- The plate joins a hydraulic cylinder to the end of the square tube in which its rack slides.
- Tube: 60 × 60 mm, wall 4, inner corner radius 2. The plate is welded square to its end, on the same centre.
- Cylinder flange: 90 × 90 mm, 12 thick, with four M8 × 25 screws and 1.6 mm washers at ±37 mm from the tube's centre both ways.
- The rack, 40 × 50 mm, is put in and drawn out through the plate when the cylinder is off.
- Pushing, the cylinder pulls away from the tube with up to 21.4 kN.
- Inside a crane's chassis, greasy, now and then wet.
- Quantity: 100 a year.

The screws have to thread into the plate, since the tube behind it leaves little room for nuts. An M8 × 25 has 25 − 12 − 1.6 = 11.4 mm left after flange and washer, so 12 mm plate uses all of it. Each screw carries 21.4 / 4 = 5.4 kN, light for an M8.

I laser-cut the plate from S355, 90 mm square like the flange, with 5 mm corners.

The opening decides whether the rack can come out. I make it 53 mm square with 2 mm corners, half a millimetre clear of the tube's 52 mm bore on each side. No edge then stands in the rack's way if the weld pulls the plate a little. It still leaves 3.5 mm of the tube's 4 mm wall standing against the plate.

CAD program (CadQuery, mm):

```python
"""Slew cylinder mount."""

import cadquery as cq


def grid(us, vs):
    return [(u, v) for u in us for v in vs]


RACK_TUBE = 60
SLEW_MOUNT, SLEW_MOUNT_T, SLEW_MOUNT_SCREWS = 90, 12, grid((-37, 37), (-37, 37))

plate = (
    cq.Workplane("XY")
    .rect(SLEW_MOUNT, SLEW_MOUNT)
    .extrude(SLEW_MOUNT_T)
    .edges("|Z")
    .fillet(5)
)
window = (
    cq.Workplane("XY")
    .rect(RACK_TUBE - 7, RACK_TUBE - 7)
    .extrude(SLEW_MOUNT_T)
    .edges("|Z")
    .fillet(2)
)
screws = cq.Workplane("XY").pushPoints(SLEW_MOUNT_SCREWS).circle(8 / 2).extrude(SLEW_MOUNT_T)

result = plate.cut(window).cut(screws)
```
